Suction cups on a robot's blank gripper hang from bars that lie across the press line, and this is one such bar; 800 are needed a year. Distances are from the gripper's middle. Two plates, 20 mm thick with 38.3 mm bores, hold the bar at 420 to 440 mm and at 1,160 to 1,180 mm, each with an M8 set screw. Bought cup arms with 38 mm tube clamps, 44 mm wide, are fixed at 1,300 mm and on some bars also at 565 mm; fitters shift them for other blanks. A cup stands 169 mm to the side of the bar and loads it with up to 150 N in a hard start. The gripper moves at up to 5 m/s, so its mass costs drive force.

The clamps settle the outside at 38 mm, which leaves wall, length and material. Light weight matters most, as the gripper is the fastest part of the machine.

A 6061-T6 tube with a 3 mm wall weighs 0.95 kg at the chosen length; a solid bar would weigh 3.3 kg. The outer cup hangs 130 mm beyond the middle of its plate. That bends the tube with 150 × 130 = 19,500 N mm, or 7 MPa on a section modulus of 2,680 mm³. The cup's 169 mm offset adds 5 MPa of shear. The wall is thus far from its limit in service.

The tube runs from 300 to 1,370 mm, 1,070 mm in all. This gives the outer clamp 48 mm of tube beyond its edge, and leaves 120 mm inside the inner plate, so a fitter can move cups either way.

It is sawn square from stock tube and has no holes, so a clamp can sit anywhere. It is left unpainted, since shifted clamps would scrape paint off.

The model, in FreeCAD:

```python
"""Side tube, drawn along z from its inner end: z = 0 lies 300 mm from the gripper's middle."""

import FreeCAD as App
import Part
from FreeCAD import Vector

SIDE_TUBE_D = 38
SIDE_TUBE_WALL = 3
SIDE_TUBE_Y = (300, 1370)

length = SIDE_TUBE_Y[1] - SIDE_TUBE_Y[0]

outer = Part.makeCylinder(SIDE_TUBE_D / 2, length)
inner = Part.makeCylinder(SIDE_TUBE_D / 2 - SIDE_TUBE_WALL, length)

result = outer.cut(inner)
Part.show(result)
```
